Please design the driven gear that carries a toy ball's propeller. It turns on a greased steel axle of 1.5 mm. Take the underside of the thrust washer above it as zero and measure downward.

- Washer: 3.5 mm across.
- Pinion: PA6, 10 teeth, module 0.4, 20°, profile shift +0.3, no backlash allowance, 6.4 mm from the axle, reaching down to 2.9 mm. The ratio is 2.2.
- Propeller: its hub starts at 3.1 mm, is 6.4 mm long, and has a through hole 3.87 mm across with two flats 3.27 mm apart.
- A sleeve on the axle has its face at 10.45 mm; keep 0.55 mm clear of it.

It runs at 16,800 rpm in hover, with 3.0 mN m at peak. When the ball lands, the sleeve drives about 90 N straight through this piece into the washer. We build 500,000 balls a year, one gear in each.

Sliding on steel at this speed while also taking landings calls for acetal, moulded in one piece with its hub. The bore is 1.6 mm and straight over the full 9.9 mm, so the long hub keeps the propeller from wobbling.

The 22 teeth are 1.8 mm wide, shifted by -0.3 to match the pinion and thinned by 0.1 mm for backlash. At peak the tooth force is 3.0 / 4.4 = 0.7 N, so they can be narrow.

Only a raised land, 3.5 mm across, touches the washer. Less the bore's lead-in it has 6.6 mm², so 90 N gives 14 MPa.

Below the shoulder a spigot of 3.9 mm with two flats, 3.3 mm apart, is 0.03 mm tight in the propeller: the flats carry the torque and the press holds it on. The spigot goes 0.4 mm past the hub, tapered as a lead-in, so the landing strikes the gear and not the propeller.

The model, in CadQuery:

```python
"""Propeller gear."""

from math import acos, cos, degrees, hypot, pi, radians, sin, sqrt, tan
import cadquery as cq

LEAD_IN = 0.3
PROPELLER_Z = 39.3
ROTOR_Z = 43
AXLE_D = 1.5
AXLE_SLIP_D = AXLE_D + 0.1
WASHER_D = 3.5
WASHER_THICK = 0.3
MODULE = 0.4
GEAR_TEETH = 22
PRESSURE_ANGLE = 20
SHIFT = 0.3
BACKLASH = 0.1
GEAR_WIDE = 1.8
GEAR_LAND = 0.4
SPIGOT_D = 3.9
SPIGOT_FLATS = 3.3
THRUST_LAND = 0.3
SPINNER_D, SPINNER_HIGH = 5.7, 6.4
GEAR_TOP = ROTOR_Z - THRUST_LAND - WASHER_THICK
GEAR_BOTTOM = PROPELLER_Z - SPINNER_HIGH - GEAR_LAND


def polar(radius, angle):
    return radius * cos(radians(angle)), radius * sin(radians(angle))


def bore(d, z0, z1):
    """A straight bore from its mouth at z0 to z1, with a lead-in."""
    way = 1 if z1 > z0 else -1
    r = d / 2
    return (
        cq.Workplane("XZ")
        .polyline([(0, z0), (r + 0.6 * LEAD_IN, z0), (r, z0 + way * LEAD_IN), (r, z1), (0, z1)])
        .close()
        .revolve(360, (0, 0), (0, 1))
    )


def spur_gear(z, wide, teeth, shift, backlash=0):
    """Involute teeth, one of them on +x. The gear reaches from z down by its width."""
    pitch_r, angle = MODULE * teeth / 2, radians(PRESSURE_ANGLE)
    base_r, root_r, tip_r = pitch_r * cos(angle), pitch_r + (shift - 1.25) * MODULE, pitch_r + (shift + 1) * MODULE
    thick = MODULE * (pi / 2 + 2 * shift * tan(angle)) - backlash
    flank = []
    for step in range(5):
        r = base_r + (tip_r - base_r) * step / 4
        roll = acos(base_r / r)
        flank.append((r, degrees(thick / (2 * pitch_r) + tan(angle) - angle - tan(roll) + roll)))
    pitch, half_base = 360 / teeth, flank[0][1]
    outline = cq.Workplane("XY", origin=(0, 0, z)).moveTo(*polar(base_r, -half_base))
    for middle in (k * pitch for k in range(teeth)):
        rise, fall = ([polar(r, middle + way * half) for r, half in flank] for way in (-1, 1))
        outline = (
            outline.spline(rise[1:], includeCurrent=True)
            .threePointArc(polar(tip_r, middle), fall[-1])
            .spline(fall[-2::-1], includeCurrent=True)
            .lineTo(*polar(root_r, middle + half_base))
            .threePointArc(polar(root_r, middle + pitch / 2), polar(root_r, middle + pitch - half_base))
            .lineTo(*polar(base_r, middle + pitch - half_base))
        )
    return (
        outline.close()
        .extrude(-wide)
        .edges("|Z")
        .filter(lambda e: abs(hypot(e.Center().x, e.Center().y) - root_r) < 0.001)
        .fillet(0.2 * MODULE)
    )


def spigot(workplane, less=0):
    """The section of the gear's spigot. Its two flats drive the propeller."""
    r, y = (SPIGOT_D - less) / 2, (SPIGOT_FLATS - less) / 2
    x = sqrt(r**2 - y**2)
    return (
        workplane.moveTo(x, -y)
        .threePointArc((r, 0), (x, y))
        .lineTo(-x, y)
        .threePointArc((-r, 0), (-x, -y))
        .close()
    )


# Its shoulder, which the propeller is pressed against, is z = 0. The hub turns on the axle
top, bottom = GEAR_TOP - PROPELLER_Z, GEAR_BOTTOM - PROPELLER_Z
spigot_end = spigot(cq.Workplane("XY", origin=(0, 0, -SPINNER_HIGH)))
spigot_end = spigot(spigot_end.workplane(offset=bottom + SPINNER_HIGH), less=LEAD_IN).loft(ruled=True)

gear = (
    spigot(cq.Workplane("XY"))
    .extrude(-SPINNER_HIGH)
    .union(spigot_end)
    .union(cq.Workplane("XY").circle(SPINNER_D / 2 - LEAD_IN).extrude(top - GEAR_LAND))
    .union(cq.Workplane("XY").circle(WASHER_D / 2).extrude(top))
    .union(spur_gear(top - GEAR_LAND, GEAR_WIDE, GEAR_TEETH, -SHIFT, BACKLASH))
    .cut(bore(AXLE_SLIP_D, top, bottom))
)

result = gear
```
